Each end of a toy flywheel's vertical shaft needs a bearing that takes side load and end thrust, 400,000 a year. The shaft end is hardened steel, 1.5 across, tapers to a 1.0 flat tip and enters by about 2; it turns at up to 12,700 rpm with an 18 g flywheel on it, and the toy may fall 850 mm on either end. The bearing is pressed into a blind plastic seat, 2.98 ± 0.05 across and 4.5 deep, and ends flush with its mouth.

Side load and thrust can share one piece if the bearing is a cup with a closed end. Brass runs well against hardened steel, and a slug of wire can be headed into this shape with almost no waste.

The bore is 1.58, which gives the journal 0.08 of play, and 2.3 deep. Its mouth has a 0.3 chamfer, so the shaft finds its way in during blind assembly.

The lower 2.2 is solid. In a fall the shaft strikes with a tip only 1.0 across, which would dent plastic. The cup's end is 2.6 across inside its chamfer and spreads the blow over about seven times the area. The outside is 3.0, for 0.02 of interference in a seat of nominal size; in the widest seat, 3.03, the plain cup would be 0.03 loose. So a light knurl does the holding. It is drawn plain, and must stand 0.04 proud, to bite 0.025 a side even in the widest seat. It sits on the solid end, where its bite cannot squeeze the running bore.

The part in FreeCAD (millimetres):

```python
"""Bearing cup. It takes the shaft's end, and spreads the blow of a fall over the plastic behind it."""

import FreeCAD as App
import Part
from FreeCAD import Vector

LEAD_IN = 0.3
RUN_PLAY = 0.08
SHAFT_CHAMFER = 0.2
JOURNAL_D = 1.5
CUP_D, CUP_LENGTH, CUP_DEPTH = 3, 4.5, 2.3  # the solid end has a light knurl, drawn plain


def cup_profile():
    """The bearing cup's half section, from its closed end at z = 0."""
    outer, inner, floor = CUP_D / 2, (JOURNAL_D + RUN_PLAY) / 2, CUP_LENGTH - CUP_DEPTH
    return [(0, 0), (outer - SHAFT_CHAMFER, 0), (outer, SHAFT_CHAMFER), (outer, CUP_LENGTH), (inner + LEAD_IN, CUP_LENGTH), (inner, CUP_LENGTH - LEAD_IN), (inner, floor), (0, floor)]


points = [Vector(x, 0, z) for x, z in cup_profile()]
profile = Part.Face(Part.makePolygon(points + points[:1]))
cup = profile.revolve(Vector(0, 0, 0), Vector(0, 0, 1), 360)

result = cup
Part.show(result)
```
